- This part passes up to 350 A into a moving 1.2 mm steel welding wire and aims it. It is the torch's main wear part.
- It screws into a brass holder with an M6 thread 9 mm deep. The holder's front face is the datum, and it must take current and heat.
- The wire arrives through a coil liner, Ø4.2 with a 2.0 mm bore, which ends 8 mm behind the datum.
- A ceramic ring slides over the tip from the front; its 8.3 mm hole lies 0.5 to 3 mm ahead of the datum.
- The wire must leave 32 mm ahead of the datum, 3 mm beyond the mouth of a nozzle of 16 mm bore.
- Users change it with a small spanner, nozzle off, at 2 N m.
- New torches need 1,500 a year.

The tip has to conduct, and it is thrown away when worn, so I turn it from drawn copper rod whose Ø8 stays as drawn. That passes the ceramic's 8.3 mm hole. It is 40 mm long: 32 mm stand ahead of the holder, and 8 mm carry the M6 end. The shoulder between Ø8 and the thread seats on the holder, and a 2 mm undercut lets it close fully.

The wire runs in a 1.35 mm bore for the front 15 mm only, with 0.15 mm of play; a standard drill that thin reaches little deeper. Behind it the bore opens to 2.2 mm. Its mouth is a 3.4 mm cone, wider than the liner's 2.0 mm bore, so a cut wire end can't catch.

Two flats, 7 mm across and 8.3 mm long, take the spanner at the front; they end 10 mm from the tip's front end, and the tapered nose takes the first 1.7 mm. Plain copper softens with heat, so I accept a shorter life.

CAD program (build123d, mm):

```python
"""Contact tip, along X from its front end at x = 0; its shoulder seats on the holder's front face, the datum, at x = 32."""

from build123d import *

DRILL_CONE = 0.3  # a drill's point is so long for each mm of diameter
M6 = (6, 1)
TIP_D = 8
TIP_L = 40
TIP_THREAD_L = 8
TIP_FLATS = 7
TIP_FLATS_L = 10
TIP_BORE = 1.35
TIP_BORE_L = 15
TIP_BACK_BORE = 2.2
TIP_FUNNEL = 3.4  # takes the wire's cut end from the liner


def half_section(*corners):
    """Half of a round piece about X, through corners (x, diameter); a third number is a chamfer, or a radius if negative."""
    with BuildSketch() as section:
        with BuildLine():
            Polyline(*[(x, d / 2) for x, d, *_ in corners], close=True)
        make_face()
        for x, d, size in (corner for corner in corners if len(corner) == 3):
            vertex = section.vertices().sort_by_distance((x, d / 2, 0))[0]
            if size > 0:
                chamfer(vertex, size)
            else:
                fillet(vertex, -size)
    return section.sketch


def relief_d(thread):
    """The undercut behind an outside thread."""
    return thread[0] - 1.4 * thread[1]


seat = TIP_L - TIP_THREAD_L
with BuildPart() as tip:
    revolve(half_section(
        (0, TIP_BORE), (0, TIP_D - 3), (2.5, TIP_D), (seat, TIP_D, 0.2), (seat, relief_d(M6)), (seat + 2, relief_d(M6)), (seat + 2, M6[0]),
        (TIP_L, M6[0], 0.7), (TIP_L, TIP_BACK_BORE, (TIP_FUNNEL - TIP_BACK_BORE) / 2),
        (TIP_BORE_L + DRILL_CONE * (TIP_BACK_BORE - TIP_BORE), TIP_BACK_BORE), (TIP_BORE_L, TIP_BORE)), Axis.X)
    with Locations(*[(TIP_FLATS_L / 2, 0, side * (TIP_FLATS / 2 + 1)) for side in (1, -1)]):
        Box(TIP_FLATS_L, TIP_D, 2, mode=Mode.SUBTRACT)

result = tip.part
```
